The rear cover of our robot's cabinet comes off whenever a technician needs the electronics, and six of these pieces hold it. Each sits on a 3 mm aluminium shelf that ends 17 mm short of the cover's inner face. The shelf has an M3 thread 30 mm from that face.

The cover is a 3 mm plastic skin with a 5 mm hole, 12 mm above the shelf's top, for an M4 screw driven from outside. Nobody can hold a nut behind it. The thread has to survive many removals. Allow for a 50 N tug on the cover at one fixing. 1,200 a year.

An angle does it: a foot on the shelf, and a leg that lies flat against the cover. I fold it from 2 mm S235, laser cut and zinc plated.

The foot is 38 mm long, so it bridges the 17 mm gap and still has 21 mm on the shelf, with a 3.4 mm hole over the M3 thread. The leg is 20 mm high.

Two millimetres of sheet is too thin for an M4 thread that is used often. The leg has a 5.4 mm hole instead, 12 mm up, for a pressed-in steel clinch nut, which also needs no holding from behind.

A 50 N tug at 12 mm height gives 0.6 N m, at the bend and along the foot to its screw. Beside the 3.4 mm hole 12.6 × 2 mm remains, which gives about 71 MPa, far below yield, so 16 mm of width is enough.

CAD program (CadQuery, mm):

```python
"""Cover bracket."""

import cadquery as cq

LIGHT_T = 2
TAB = (16, 38, 20)
TAB_HOLE = 12
TAB_SCREW = 30
CLEAR = {2: 2.4, 2.5: 2.9, 3: 3.4, 4: 4.5, 5: 5.5, 6: 6.6}  # ISO 273, medium
CLINCH_HOLE = {3: 4.2, 4: 5.4, 5: 6.4, 6: 8.75}

width, foot, height, t = *TAB, LIGHT_T
reach = 2 * t

bracket = (
    cq.Workplane("YZ")
    .moveTo(-foot, 0)
    .lineTo(-reach, 0)
    .tangentArcPoint((0, reach), relative=False)
    .lineTo(0, height)
    .lineTo(-t, height)
    .lineTo(-t, reach)
    .tangentArcPoint((-reach, t), relative=False)
    .lineTo(-foot, t)
    .close()
    .extrude(width / 2, both=True)
    .copyWorkplane(cq.Workplane("XY", origin=(0, 0, t)))
    .pushPoints([(0, -TAB_SCREW)])
    .hole(CLEAR[3])
    .copyWorkplane(cq.Workplane("XZ", origin=(0, -t, 0)))
    .pushPoints([(0, TAB_HOLE)])
    .hole(CLINCH_HOLE[4])
)

result = bracket
```
